Needed: 8,000 a year, two for each aircraft. This part carries one free-running main wheel of a model aircraft, on the outer side of a springy aluminium leg.

- Leg: an upright plate 2.5 mm thick with a 4.2 mm hole. Its outer face is the datum.
- Wheel: plastic hub 28 mm long, bore 5.25 mm, with its middle 15.3 mm out from the datum. It must turn freely and not come off.
- Load: 125 N upward at the wheel's middle in a hard landing with full payload.
- The axle must not turn in the leg or work loose, and must not dig into the aluminium.
- Wet grass and dust.
- A user changes the wheel with ordinary hand tools.

The axle is held at one end only, so the landing load bends it hardest where it enters the leg. The leg's hole allows an M4 thread. From the shoulder to the wheel's middle is 14.5 mm, which gives 125 × 14.5 = 1,810 N·mm and about 600 MPa at the thread's root. Ordinary bolt steel of class 8.8 would be close to yielding, so I use 23MnB4, hardened to class 10.9.

It has the form of a shoulder bolt, and at 8,000 a year it is cold-headed with a rolled thread. The 5 mm journal is 29 mm long and leaves the hub 1 mm of end play, however tight the thread is. The shoulder bears on a washer 0.8 mm thick, which spares the aluminium.

The 10 mm thread passes washer, leg and a lock nut, 8.3 mm together. An 8 mm head keeps the wheel on and has a 3 mm hexagon socket. Zinc plating protects it from wet grass.

The part in build123d (millimetres):

```python
"""Main axle. Its M4 end points to -z, from the shoulder at z = 0. The leg's outer face is at z = -0.8, under the washer."""

import math
from build123d import *

MAIN_WHEEL = (60.5, 22, 23, 17, 14, 5)
AXLE_HEAD, AXLE_JOURNAL, AXLE_THREAD = (8, 3), 29, 10


def tan(degrees):
    return math.tan(math.radians(degrees))


def peg(start, end, d, draft=0.0):
    """A round bar, d across at its start, that narrows by the draft."""
    way = Vector(end) - Vector(start)
    plane = Plane(start, z_dir=way)
    return Solid.make_cone(d / 2, d / 2 - way.length * tan(draft), way.length, plane) if draft else Solid.make_cylinder(d / 2, way.length, plane)


head_d, head_l = AXLE_HEAD
with BuildPart() as axle:
    add([peg((0, 0, -AXLE_THREAD), (0, 0, 0), 4), peg((0, 0, 0), (0, 0, AXLE_JOURNAL), MAIN_WHEEL[5]), peg((0, 0, AXLE_JOURNAL), (0, 0, AXLE_JOURNAL + head_l), head_d)])
    with BuildSketch(Plane.XY.offset(AXLE_JOURNAL + head_l)):
        RegularPolygon(3 / 2, 6, major_radius=False)
    extrude(amount=-2, mode=Mode.SUBTRACT)

result = axle.part
```
